This piece ties a robot arm's first joint to the customer's stand. Datum: centre of the underside, z up, cable side at 0°.

- Stand: M8 threads on a 170 mm circle at 45°, 135°, 225° and 315°; 8 mm dowels, 9 mm high, on the same circle at 90° and 270°
- Joint above: a 130 mm spigot from z = 83 up to a 150 mm shoulder at z = 96. Ten M6 screws enter it radially at z = 89.5, every 36° from 18°; a 5 mm dowel at 0° stands out 4 mm
- Washers are 11 mm across; heads must stay within 146 mm diameter, under cover rings
- M16 cable connector with a 21 mm flange; its wires bend at 40 mm radius and leave along the axis at z = 92
- M4 earth terminal
- Hard stops: 600 Nm, turning or tipping
- Diameter 210 mm at most
- 3,000 a year, indoors

The foot has to carry 600 Nm from a 130 mm spigot down to a 170 mm bolt circle, so a cone is the direct shape. It is gravity die cast in A356. Above a 12 mm skirt the outside narrows upward, and so does the hollow, which lets die and core draw. Seats and faces are machined afterwards.

Tipping is worst straight away from one bolt, and pulls it with 600,000 x 180 / (180² + 2 x 95² + 10²) = 2.1 kN. An M8 tightened to 20 Nm clamps with about 12.5 kN. The bolts would run into the cone, so four scallops of 21 mm radius make room for head and washer. They stop at z = 22 and leave 4 mm of wall at the thinnest place.

The connector sits on a spot face at z = 14. Its wires finish their 40 mm bend at z = 54 and have 38 mm left to run straight. The lip on top has a flat pocket for each washer, and a slot, open upward, for the dowel. The earth screw hides in a pocket underneath.

CAD program (CadQuery, mm):

```python
"""Foot."""

import math
import cadquery as cq


class Sizes:
    """A set of named sizes."""

    def __init__(self, r, band, spigot, flat, screw, count):
        self.r, self.band, self.spigot = r, band, spigot
        self.flat, self.screw, self.count = flat, screw, count


SHOULDER_HEIGHT = 181
PITCH = {2: 0.4, 3: 0.5, 4: 0.7, 5: 0.8, 6: 1}
CLEARANCE = {2: 2.4, 3: 3.4, 4: 4.5, 5: 5.5, 6: 6.6}
WASHER = {3: (6, 0.5), 4: (8, 0.8), 5: (9, 1), 6: (11, 1.6)}  # ISO 10673, small series, captive
LEAD_IN = 0.5
LARGE_RING = Sizes(r=75, band=13, spigot=65, flat=68, screw=6, count=10)
LIP_SINK = 2
LIP_GAP = 0.3
SHOULDER = 2.5
POCKET_CORNER = 2.5
KEY = 5
KEY_SLOT = 5.04
LARGE_OUT = 85
FOOT_R, FOOT_SKIRT, FOOT_MOUTH = 95, 12, 76
FOOT_HIGH = SHOULDER_HEIGHT - LARGE_OUT - LARGE_RING.band
FOOT_BOLTS, FOOT_HOLE, FOOT_DOWEL, DOWEL_DEEP = 85, 8.5, 8, 10
SCALLOP_R, SCALLOP_AT, SCALLOP_FLOOR = 21, 97.5, 22
INLET_Z, INLET_FACE, INLET_THREAD, INLET_SPOT = 14, 90, 16, 22
EARTH_R = 80
EARTH_AT = 22
EARTH_POCKET = 16
EARTH_Z = 10


def turned(points):
    """A body of revolution about z."""
    return cq.Workplane("XZ").polyline(points).close().revolve(360, (0, 0), (0, 1))


def blind_hole(d, deep, core=None, drilled=None):
    """A hole from z = 0 upward: d to deep, then the drill's size, ending in its 118 degree point."""
    core, drilled = core or d - PITCH[d], drilled or deep + 2 * PITCH[d]
    tip = drilled + core / 2 * math.tan(math.radians(31))
    return turned([(0, 0), (d / 2, 0), (d / 2, deep), (core / 2, deep), (core / 2, drilled), (0, tip)])


def screw_angles(c):
    return [(k + 0.5) * 360 / c.count for k in range(c.count)]


def pocket_wide(c):
    return WASHER[c.screw][0] + 2 * POCKET_CORNER + 1


def slot_floor(c):
    return (c.band - KEY) / 2 - 0.5


def lip(c):
    """The lip of a connection, standing on z = 0: a bore for the spigot, a pocket for each screw's head, and the dowel's slot."""
    high = c.band - LIP_GAP
    outer = c.r - LIP_SINK
    body = turned([(c.spigot, 0), (outer, 0), (outer, high), (c.spigot + LEAD_IN, high), (c.spigot, high - LEAD_IN)])
    pocket = (
        cq.Workplane()
        .box(10, pocket_wide(c), high, centered=(True, True, False))
        .edges("|Z")
        .fillet(POCKET_CORNER)
        .translate((c.flat + 5, 0, 0))
    )
    hole = cq.Workplane("YZ", origin=(c.flat - 5, 0, c.band / 2)).circle(CLEARANCE[c.screw] / 2).extrude(10)
    screw = pocket.union(hole)
    for a in screw_angles(c):
        body = body.cut(screw.rotate((0, 0, 0), (0, 0, 1), a))
    slot = cq.Workplane(origin=(0, 0, slot_floor(c))).box(c.r, KEY_SLOT, high, centered=(False, True, False))
    return body.cut(slot)


def foot_section():
    c = LARGE_RING
    return [
        (FOOT_MOUTH, 0),
        (FOOT_R - LEAD_IN, 0),
        (FOOT_R, LEAD_IN),
        (FOOT_R, FOOT_SKIRT),
        (c.r, FOOT_HIGH),
        (c.spigot - SHOULDER, FOOT_HIGH),
    ]


def earth_place(z):
    """A place on the axis of the earth lug's screw, under the foot."""
    a = math.radians(EARTH_AT)
    return EARTH_R * math.cos(a), EARTH_R * math.sin(a), z


part = turned(foot_section()).union(lip(LARGE_RING).translate((0, 0, FOOT_HIGH)))

scallops = (
    cq.Workplane(origin=(0, 0, SCALLOP_FLOOR))
    .polarArray(SCALLOP_AT, 45, 360, 4)
    .circle(SCALLOP_R)
    .extrude(FOOT_HIGH)
)
bolts = cq.Workplane().polarArray(FOOT_BOLTS, 45, 360, 4).circle(FOOT_HOLE / 2).extrude(FOOT_HIGH)
part = part.cut(scallops).cut(bolts)

dowel = blind_hole(FOOT_DOWEL, DOWEL_DEEP, FOOT_DOWEL - 0.2, DOWEL_DEEP + 0.5)
for y in (-FOOT_BOLTS, FOOT_BOLTS):
    part = part.cut(dowel.translate((0, y, 0)))

inlet = cq.Workplane("YZ", origin=(INLET_FACE, 0, INLET_Z))
part = part.cut(inlet.circle(INLET_SPOT / 2).extrude(10))
part = part.cut(inlet.circle(INLET_THREAD / 2).extrude(-25))

# The bare face under the foot that the earth lug is screwed to.
part = part.cut(cq.Workplane(origin=earth_place(0)).circle(EARTH_POCKET / 2).extrude(EARTH_Z))
part = part.cut(blind_hole(4, 9).translate(earth_place(EARTH_Z)))

result = part
```
